An oil-filled transformer tank cools itself by natural draught. This part closes the openings in the tank's front wall and sheds most of the heat.

Datum: the wall's outer face, at the middle of the openings.

- Openings: three, one above another, 984 mm wide and 880 mm high over all.
- At least 10 m² of surface with oil behind it and air before it.
- Room: a guard's inner face stands 268.5 mm out; upright bars begin at ±502 mm.
- 24 flat cooling plates stand on the part's outer face at 40 mm pitch, each with a 12 mm foot, and reach 261.5 mm out.
- Steel stays, 6 mm square and 710 mm long, tie facing sheets together 195 mm out.
- Pressure: −25 to 21 kPa in service, 28 kPa at test; the oil's weight adds up to 8 kPa at the foot. The sheets should flex with the oil's swell.
- Outdoors; hot mineral oil.
- 300 a year.

Ten square metres on a wall of less than one means deep folds. The cooling plates fix the pitch at 40 mm, and 25 hollow fins then fit between the upright bars. At 260 mm deep and 880 mm high they give 25 × 2 × 0.26 × 0.88 = 11.4 m². Their outer tips stand 261.5 mm out, 7 mm short of the guard.

Each fin is 6 mm wide inside, which is the stay's size, and 31 mm of air remains between fins. That leaves room for a plate and its foot.

The sheet is 1.5 mm S235. Between root and stay it spans 190.5 mm, and as a strip held at both edges it bends at 0.028 × 190.5² / (2 × 1.5²) = 226 MPa under 28 kPa. The oil's weight takes the foot past yield at test, so that must be proved; thicker sheet would flex less.

The fins are folded from sheet and welded shut at their ends. A flat border, 999 × 910 mm overall, laps the openings for the weld to the tank.

CAD program (build123d, mm):

```python
"""Fin wall."""

from build123d import *

GUARD_H = 910
FIN_T, FIN_GAP, FIN_D, FIN_PITCH, FINS, FIN_H, FIN_END, FIN_RIM = 1.5, 6, 260, 40, 25, GUARD_H, 15, 15
FIN_BANK = (FINS - 1) * FIN_PITCH + FIN_GAP + 2 * FIN_T
FROM_EDGE = (Align.CENTER, Align.MIN, Align.CENTER)
bank = FIN_BANK
fins = FINS
depth = FIN_D
height = FIN_H

with BuildPart() as part:
    Box(bank + 2 * FIN_END, FIN_T, height, align=FROM_EDGE)
    with GridLocations(FIN_PITCH, 0, fins, 1):
        Box(FIN_GAP + 2 * FIN_T, depth + FIN_T, height - 2 * FIN_RIM, align=FROM_EDGE)
        Box(FIN_GAP, depth, height - 2 * (FIN_RIM + FIN_T), align=FROM_EDGE, mode=Mode.SUBTRACT)

result = part.part
```
